A box hopper for small metal parts hangs by its flat rear end inside a painted steel frame, and this piece joins it to the frame's 5 mm side plate; 200 are needed a year. Measured from the side plate's inner face and up from the bench, the hopper has four M5 threads at 32.5 and 72.5 mm out, 290 and 322 mm high, in an end face that stands square to the side plate and reaches 95 mm out and 345 mm up. Full, it weighs 6 kg, with its centre of mass about 60 mm in front of that face, and it has to come off with a key from behind.

The hopper's weight acts 60 mm in front of its end face, so it twists whatever holds it as well as pulling it down. A flat plate welded edge-on to the side plate takes both. I use 5 mm S235, as the frame is steel and this piece is welded and coated with it.

The twist is 60 N x 60 mm = 3.6 N m. Even through the outer holes, which leave 48 mm of height, that gives about 9 MPa (T·t/J, with J = 48 x 5³/3). The plate grows to 76 mm at the weld, where the bending is greatest. It reaches 84.5 mm out, 12 mm past the outer screws, and its two free corners are rounded at 5 mm.

Four 5.5 mm clearance holes let M5 screws go in from behind into the hopper's own threads, so the hopper comes off without a loose nut.

The model, in CadQuery:

```python
"""Hopper bracket, drawn lying flat.

x counts from the frame's middle, so that the side plate's inner face is at x = -222.5; y is the height above the bench.
The hopper's end face lies against z = 0, and the screws go in from z = 5.
"""

import cadquery as cq

FRAME_W = 455
PLATE_T = 5
HALF = FRAME_W / 2
INNER = HALF - PLATE_T
BRACKET_HOLES = [(y, z) for y in (-190, -150) for z in (290, 322)]
CLEAR = {2.5: 2.9, 3: 3.4, 4: 4.5, 5: 5.5, 6: 6.6}

bracket = (
    cq.Workplane("XY")
    .polyline([(-INNER, 268), (-138, 278), (-138, 334), (-INNER, 344)])
    .close()
    .extrude(PLATE_T)
    .edges("|Z and >X")
    .fillet(5)
    .faces(">Z")
    .workplane(origin=(0, 0, PLATE_T))
    .pushPoints(BRACKET_HOLES)
    .hole(CLEAR[5])
)

result = bracket
```
